We need a lid for the fuse opening in the hood of a hospital robot. The hood is a flat painted plastic face sloping at 34.5 degrees. Taking the middle of the opening as the datum, the hole is 68 mm wide and 146 long. Threads for five M3 screws wait behind the hood: 49 mm either side and 89 up the slope; 48 either side and 44 down; and one in the middle, 129 down. The flat runs about 115 mm up and 170 down, and some 100 mm to each side at the datum. People brush past it and wipe it with disinfectant, and a technician takes it off now and then. Output is 100 robots a year, with one lid each.

Flat face, flat lid: 1.5 mm aluminium sheet, laser-cut and painted. It lies on top of the hood, which saves forming a recess, and at that thickness the step is small.

The five screws draw the outline. It is 128 mm wide beside the opening, runs 97 mm up and 140 down from the middle, and narrows in two long arcs to the single screw at the bottom. It overlaps the opening by about 25 mm at the top and 30 at its widest, so a wet cloth does not push water straight in. All corners are rounded to 6 mm.

The upper edge is broken by 0.3 mm before painting, for the hands that brush it and because paint runs thin on a sharp edge. Holes of 3.4 mm give the M3 screws room to find their threads.

The part in CadQuery (millimetres):

```python
"""Hatch. Its underside lies on z = 0 and y runs up the slope; the middle of the opening is at y = -93.4."""

import cadquery as cq

HATCH_T = 1.5
HATCH_EDGE = 0.3  # broken for the hand and the paint
HATCH_SIDE, HATCH_TIP = ((58, 4), (61, -104), (24, -220)), -233
HATCH_SCREWS = [(-49, -4), (49, -4), (-48, -137), (48, -137), (0, -222)]
CLEAR = {3: 3.4, 4: 4.5, 5: 5.5, 6: 6.6, 8: 9}


def hatch_outline():
    right, left = HATCH_SIDE, [(-x, y) for x, y in HATCH_SIDE]
    return (
        cq.Sketch()
        .segment(left[0], right[0])
        .arc(*right)
        .arc(right[2], (0, HATCH_TIP), left[2])
        .arc(*left[::-1])
        .assemble()
        .vertices()
        .fillet(6)
        .reset()
    )


hatch = (
    cq.Workplane("XY")
    .placeSketch(hatch_outline())
    .extrude(HATCH_T)
    .faces(">Z")
    .edges()
    .chamfer(HATCH_EDGE)
    .faces(">Z")
    .workplane(origin=(0, 0, HATCH_T))
    .pushPoints(HATCH_SCREWS)
    .hole(CLEAR[3])
)

result = hatch
```
